A short pipe carries crop spray past the motor of a drone's nozzle, from the block above to the block below. The two blocks are pulled together by screws, and the pipe must come free by itself when they are taken apart for cleaning.

Take the lower seat's floor as zero. Both seats are 7.5 mm bores, 6 mm deep, with a small chamfer at the mouth. The lower one is open at 6 mm and the upper at 34, and its floor is at 40. A 5 mm passage continues behind each floor. The blocks may sit a few tenths of a millimetre closer than drawn.

4 L/min at 3 bar flows through it, often fertiliser, and the middle is exposed to spray and knocks. O-rings of 6 mm bore and 1 mm cord are in stock. 1,000 a year.

The pipe has to seal without being fixed, so it floats between two O-rings. It is 39.5 mm long in a 40 mm space. The 0.5 mm of play takes up the blocks' tolerance, and the clamping screws never press on it.

Each end has a groove 1.3 mm wide and 6 mm in diameter, its middle 2 mm from the end. In a 7.5 mm seat that leaves 0.75 mm for a 1 mm cord, a squeeze of a quarter. The outside is 7.4 mm, so the pipe slides in with little side play, and 0.3 mm chamfers guide it.

The bore is 4.2 mm. At 4 L/min the liquid runs at 67 cm³/s through 13.9 mm², about 4.8 m/s. A wider bore would thin the 0.9 mm wall under the grooves.

It is turned from 316 stainless bar, which stands up to fertiliser, then drilled through and passivated.

CAD program (CadQuery, mm):

```python
"""Nozzle pipe. Floats in an O-ring at each end, so that the nozzle comes apart when its two tie screws are out."""

import cadquery as cq

PIPE_D = 7.4
PASSAGE_D = 4.2
PIPE_BOSS_H = 3
PIPE_SEAT = 6
PIPE_FLOAT = 0.5
PIPE_EDGE = 0.3
PIPE_RING, PIPE_GROOVE_W, PIPE_GROOVE_AT = (6, 1), 1.3, 2  # an O-ring's bore and cord, squeezed by a quarter; its groove's middle from each end
BARREL_TOP = -177
BARREL_LENGTH = 34


def ring(bore, d, start, end):
    return cq.Workplane("XY", origin=(0, 0, start)).circle(d / 2).circle(bore / 2).extrude(end - start)


FOOT_TOP = BARREL_TOP - BARREL_LENGTH
PIPE_FROM = FOOT_TOP + PIPE_BOSS_H - PIPE_SEAT
PIPE_LENGTH = BARREL_TOP - PIPE_BOSS_H + PIPE_SEAT - PIPE_FLOAT - PIPE_FROM
PIPE_GROOVES = (PIPE_GROOVE_AT, PIPE_LENGTH - PIPE_GROOVE_AT)

pipe = (
    cq.Workplane("XY")
    .circle(PIPE_D / 2)
    .extrude(PIPE_LENGTH)
    .faces("<Z or >Z")
    .edges()
    .chamfer(PIPE_EDGE)
    .faces(">Z")
    .workplane()
    .hole(PASSAGE_D)
)
for z in PIPE_GROOVES:
    pipe = pipe.cut(ring(PIPE_RING[0], PIPE_D, z - PIPE_GROOVE_W / 2, z + PIPE_GROOVE_W / 2))

result = pipe
```
